Design the front half of a child's pocket voice tutor, 50,000 a year, closing a rear half that measures 46.4×82.4 mm outside and 44.6×80.6 mm inside at z −3.3. From the middle of the front face (x right, y up, z to the user) it holds a flush 35.6×52.6×1.5 mm lens on 0.2 mm tape at y 9.4, over a 30.6×40.8 mm lit area; a 35×48×2.1 mm display at y 7.5, front at z −2.75, with a 6.5 mm flex at its lower end; a 4.7×3.7 mm microphone gasket at (0, 34.7); and a 17.7×8.7 mm talk key at y −27.4, whose 1.1 mm thick arms end in 1.35 mm eyes at (−11.05, −22.8) and (11.05, −32). Four 1.4 mm screws enter at (±14.5, ±33.9), 2.9 mm past the board's front at z −5.15, and a 50 N thumb on the lens must pass to that board, not the display.

Everything here can draw straight along z, so the shell is injection moulded in ABS as a shallow cap without slides, with a 1.6 mm wall. A lip 1.1 mm thick and 1.2 mm deep enters the rear half with 0.1 mm clearance.

The lens recess leaves 0.15 mm a side. Behind it a 1 mm ledge holds the lens clear of the display, and its 31.6 × 41.8 mm window clears the lit area by 0.5 mm all round. A rib frame about 1 mm thick surrounds the display and ends on the board, to lead the thumb's 50 N round the panel; a gap in its lower side lets the flex out. Low on the lens a plain ledge would fail: below the window it reaches 5.3 mm in from the frame, and at its full 1 mm it would lie only 0.05 mm above the display, while a 50 N thumb would bend it by about 0.2 mm, onto the panel. Over the display, the underside of that strip is therefore cut back by 0.4 mm, to z −2.3, which leaves it 0.6 mm thick; the gap of 0.45 mm exceeds the 0.33 mm or so that the lens would bend there without the ledge's help.

A shorter rib holds the gasket round a 1.5 mm port. The talk key's opening, 18.1 × 9.1 mm, leaves about 0.2 mm a side. Its eyes sit on 1.2 mm studs, staked into 2.2 mm heads, which saves two screws. Bosses of 3.2 mm with 1.1 mm pilot holes take the case's screws.

CAD program (FreeCAD, mm):

```python
"""Front shell. As moulded, the studs stand out plain; staked, the same plastic forms a head over each eye."""

import FreeCAD as App
import Part
from FreeCAD import Vector
from math import copysign, cos, radians, sin, sqrt, tan

WIDTH, HEIGHT, CORNER = 48, 84, 9.8
WALL = 1.6
RIB = 1
DRAFT = 1
HALF_X, HALF_Y = WIDTH / 2 - CORNER, HEIGHT / 2 - CORNER
LEAN = tan(radians(DRAFT))
FLAT_R = CORNER - 5.2  # where the front's shoulder begins
SEAM_Z = -3.3
WAIST_Z = -7.2
SEAM_R = sqrt(CORNER**2 - (SEAM_Z - WAIST_Z) ** 2)
REVEAL, LAND = 0.12, 0.3  # the step at the seam, and the square edge of the front shell
RIM_R, LIP_GAP, LIP_T, LIP_HEIGHT = 8.1, 0.1, 1.1, 1.2  # the rear shell's mouth and the lip that enters it
LIP_R = RIM_R - LIP_GAP
LEAD_IN = 0.3
ROOT, SINK = 0.4, 0.2  # the fillet at the foot of ribs and bosses, and how far they reach into the wall
SCREW_L = 5
PILOT_D = 1.1
BOSS_D = 3.2
CASE_SCREWS = [(x, y) for y in (33.9, -33.9) for x in (-14.5, 14.5)]
WELL_FLOOR = 1.1
TIP_ROOM = 0.7
LENS_W, LENS_H, LENS_CORNER, LENS_Y = 35.6, 52.6, 3.7, 9.4
LENS_GAP = 0.15  # room for one moulding in the recess of another
LIT_W, LIT_H = 30.6, 40.8
WINDOW_MARGIN = 0.5  # the window is this much wider all round than the lit area, and shows the panel's black edge there
MIC_Y = 34.7
MIC_PORT = 1.5
LENS_T = 1.5
TAPE_T = 0.2
LEDGE_T = 1
LEDGE_RELIEF = 0.4  # the ledge is thinner by this below the window, where a thumb on the lens bends it most
DISPLAY_W, DISPLAY_H, DISPLAY_T, DISPLAY_Y = 35, 48, 2.1, 7.5
DISPLAY_GAP = 0.3
DISPLAY_PLAY = 0.05
DISPLAY_CUSHION = (30, 46, 0.3)
RIDGE_HEIGHT = 1.6
WINDOW = (LIT_W + 2 * WINDOW_MARGIN, LIT_H + 2 * WINDOW_MARGIN, WINDOW_MARGIN)
RECESS_Z = -LENS_T - TAPE_T
LEDGE_Z = RECESS_Z - LEDGE_T
DISPLAY_Z = LEDGE_Z - DISPLAY_PLAY
DISPLAY_END = DISPLAY_Y - DISPLAY_H / 2
DISPLAY_POCKET = (DISPLAY_W + 2 * DISPLAY_GAP, DISPLAY_H + 2 * DISPLAY_GAP)
BOARD_T = 1
BOARD_FRONT = DISPLAY_Z - DISPLAY_T - DISPLAY_CUSHION[2]
FLEX_SLOT = (9, 1.5)
TALK_Y = -27.4
TALK_OPENING = (18.1, 9.1)
FLANGE_T = 1.1
ARM_SWEEP = 125
EYE_R = 8
STUD_D, STAKE_D, STAKE_H = 1.2, 2.2, 0.55
TALK_HALF = (TALK_OPENING[0] - TALK_OPENING[1]) / 2
FLANGE_Z = -WALL - FLANGE_T
EYE = (TALK_HALF + EYE_R * sin(radians(ARM_SWEEP)), EYE_R * cos(radians(ARM_SWEEP)))
STUDS = [(s * EYE[0], TALK_Y + s * EYE[1]) for s in (-1, 1)]
MIC_SEAT = (5, 4)
X, Y, Z = Vector(1, 0, 0), Vector(0, 1, 0), Vector(0, 0, 1)


def section(points):
    """A closed face through (x, z) points; (x, z, radius) is reached by an arc, clockwise if the radius is positive."""
    edges = []
    for p, q in zip(points, points[1:] + points[:1]):
        a, b = Vector(p[0], 0, p[1]), Vector(q[0], 0, q[1])
        if len(q) == 3:
            chord, radius = b - a, q[2]
            sagitta = radius - copysign(sqrt(radius**2 - chord.Length**2 / 4), radius)
            left = Vector(-chord.z, 0, chord.x).normalize()
            edges.append(Part.Arc(a, (a + b) * 0.5 + left * sagitta, b).toShape())
        else:
            edges.append(Part.LineSegment(a, b).toShape())
    return Part.Face(Part.Wire(edges))


def swept(points, half_x=HALF_X, half_y=HALF_Y):
    """The solid that an (r, z) section fills as it runs round a rectangle, or round a line if half_y is 0."""
    heights = [p[1] for p in points if p[0] == 0]
    face = section(points)
    centre = Vector(half_x, half_y, 0)
    corner = face.translated(centre).revolve(centre, Z, 90)
    parts = [face.rotated(Vector(), Z, 90).translated(Vector(0, half_y, 0)).extrude(X * half_x)]
    if half_y:
        parts.append(face.translated(Vector(half_x, 0, 0)).extrude(Y * half_y))
        parts.append(Part.makeBox(half_x, half_y, max(heights) - min(heights), Vector(0, 0, min(heights))))
    body = corner.multiFuse(parts).removeSplitter()
    body = body.fuse(body.mirror(Vector(), X)).removeSplitter()
    return body.fuse(body.mirror(Vector(), Y)).removeSplitter()


def drafted(size, corner, height, draft=DRAFT):
    """A block with round corners that runs from z = 0 to the height, and widens on its way."""
    end = corner + abs(height) * tan(radians(draft))
    return swept([(0, 0), (corner, 0), (end, height), (0, height)], size[0] / 2 - corner, size[1] / 2 - corner)


def mound(size, corner, height):
    """A drafted block that stands on z = 0, with a fillet round its foot."""
    top = corner - height * LEAN * 0.6
    return swept([(0, height), (top, height), (corner, ROOT), (corner + ROOT, 0, -ROOT), (corner + ROOT, -SINK), (0, -SINK)], size[0] / 2 - corner, size[1] / 2 - corner)


def boss(diameter, height):
    """A drafted pillar that hangs from z = 0, with a fillet round its root."""
    root_r = diameter / 2 + height * LEAN
    face = section([(0, -height), (diameter / 2, -height), (root_r, -ROOT), (root_r + ROOT, 0, ROOT), (root_r + ROOT, SINK), (0, SINK)])
    return face.revolve(Vector(), Z, 360)


def pilot(depth):
    """The hole for a thread-forming screw, with its lead-in; it runs from z = 0 toward +z."""
    hole = Part.makeCone(PILOT_D / 2, PILOT_D / 2 - depth * LEAN / 2, depth)
    return hole.fuse(Part.makeCone(PILOT_D / 2 + LEAD_IN, PILOT_D / 2 - LEAD_IN, 2 * LEAD_IN))


def grown(size, margin):
    return size[0] + 2 * margin, size[1] + 2 * margin


SHOULDER_W, SHOULDER_H = SEAM_R - REVEAL - FLAT_R, -SEAM_Z - LAND
SHOULDER_RADIUS = (SHOULDER_W**2 + SHOULDER_H**2) / (2 * SHOULDER_H)


def front_skin():
    lip_end = SEAM_Z - LIP_HEIGHT
    return swept([(0, 0), (FLAT_R, 0), (FLAT_R + SHOULDER_W, -SHOULDER_H, SHOULDER_RADIUS), (FLAT_R + SHOULDER_W + LAND * LEAN, SEAM_Z),
                  (LIP_R, SEAM_Z), (LIP_R - (LIP_HEIGHT - LEAD_IN) * LEAN, lip_end + LEAD_IN), (LIP_R - LEAD_IN, lip_end), (0, lip_end)])


def front_room():
    radius, r = SHOULDER_RADIUS - WALL, LIP_R - LIP_T
    z = sqrt(radius**2 - (r - FLAT_R) ** 2) - SHOULDER_RADIUS
    return swept([(0, -WALL), (FLAT_R, -WALL), (r, z, radius), (r + 2 * WALL * LEAN, z - 2 * WALL), (0, z - 2 * WALL)])


def front_moulding():
    """The front shell without the ends of the two studs for the talk key."""
    shell = front_skin().cut(front_room())

    # Ledge under the lens, with round upper corners and square lower ones
    width, height = grown((LENS_W, LENS_H), WALL)
    rise = SINK - WALL - LEDGE_Z
    extra = 20
    ledge = drafted((width, height + extra), LENS_CORNER + WALL, rise).translated(Vector(0, -extra / 2, 0))
    low = -height / 2
    side = [Vector(-width, low, 0), Vector(-width, height, 0), Vector(-width, height, rise), Vector(-width, low - rise * LEAN, rise)]
    ledge = ledge.common(Part.Face(Part.makePolygon(side + side[:1])).extrude(X * 2 * width))
    shell = shell.fuse(ledge.translated(Vector(0, LENS_Y, LEDGE_Z))).removeSplitter()

    # The frame round the display bears on the board; a lower rib holds the microphone's gasket
    for size, y, root, tip in ((DISPLAY_POCKET, DISPLAY_Y, LEDGE_Z, BOARD_FRONT), (MIC_SEAT, MIC_Y, ROOT - WALL - SINK, LEDGE_Z - RIDGE_HEIGHT)):
        frame = mound(grown(size, RIB), RIB + LEAD_IN, root - tip).rotated(Vector(), X, 180)
        shell = shell.fuse(frame.translated(Vector(0, y, root))).removeSplitter()

    # Bosses for the case's screws; the upper ones stand on the ledge, and the lens's tape covers the ends of their holes
    for x, y in CASE_SCREWS:
        root = LEDGE_Z if y > 0 else -WALL
        shell = shell.fuse(boss(BOSS_D, root - BOARD_FRONT).translated(Vector(x, y, root))).removeSplitter()
    for x, y in CASE_SCREWS:
        shell = shell.cut(pilot(SCREW_L - WELL_FLOOR - BOARD_T + TIP_ROOM).translated(Vector(x, y, BOARD_FRONT)))

    # Pockets for gasket and display, the latter's lead-in, and the way out for the flex
    for size, y in ((DISPLAY_POCKET, DISPLAY_Y), (MIC_SEAT, MIC_Y)):
        shell = shell.cut(drafted(size, LEAD_IN, BOARD_FRONT - LEDGE_Z).translated(Vector(0, y, LEDGE_Z)))
    shell = shell.cut(drafted(DISPLAY_POCKET, LEAD_IN, -LEAD_IN, 45).translated(Vector(0, DISPLAY_Y, BOARD_FRONT + LEAD_IN)))
    shell = shell.cut(Part.makeBox(FLEX_SLOT[0], 4 * RIB, WALL + RIB, Vector(-FLEX_SLOT[0] / 2, DISPLAY_END - 2 * RIB, LEDGE_Z - WALL - RIB)))

    # Relief under the ledge's wide strip below the window, from the display's end to just past the window's round corners
    window_end = LENS_Y - WINDOW[1] / 2
    outlines = []
    for z, margin in ((LEDGE_Z + LEDGE_RELIEF, 0), (LEDGE_Z, LEDGE_RELIEF * LEAN)):
        x = DISPLAY_W / 2 + margin
        low, high = DISPLAY_END - margin, window_end + WINDOW[2] + margin
        outlines.append(Part.makePolygon([Vector(-x, low, z), Vector(x, low, z), Vector(x, high, z), Vector(-x, high, z), Vector(-x, low, z)]))
    shell = shell.cut(Part.makeLoft(outlines, True, True))

    # Lens recess, screen window and microphone port
    recess = drafted(grown((LENS_W, LENS_H), LENS_GAP), LENS_CORNER + LENS_GAP, SINK - RECESS_Z)
    shell = shell.cut(recess.translated(Vector(0, LENS_Y, RECESS_Z)))
    shell = shell.cut(drafted(WINDOW[:2], WINDOW[2], -WALL).translated(Vector(0, LENS_Y, RECESS_Z)))
    shell = shell.cut(Part.makeCone(MIC_PORT / 2, MIC_PORT / 2 + WALL * LEAN, WALL, Vector(0, MIC_Y, RECESS_Z), Vector(0, 0, -1)))

    # Opening of the talk key, and the studs for its arms
    shell = shell.cut(drafted(TALK_OPENING, TALK_OPENING[1] / 2, -WALL - SINK).translated(Vector(0, TALK_Y, 0)))
    for x, y in STUDS:
        shell = shell.fuse(Part.makeCylinder(STUD_D / 2, FLANGE_T + SINK, Vector(x, y, FLANGE_Z)))
    return shell.removeSplitter()


staked = True

shell = front_moulding()
stud_r = (STAKE_D if staked else STUD_D) / 2
stud_end = STAKE_H * (1 if staked else (STAKE_D / STUD_D) ** 2)
for x, y in STUDS:
    shell = shell.fuse(Part.makeCylinder(stud_r, stud_end, Vector(x, y, FLANGE_Z - stud_end)))

result = shell.removeSplitter()
Part.show(result)
```
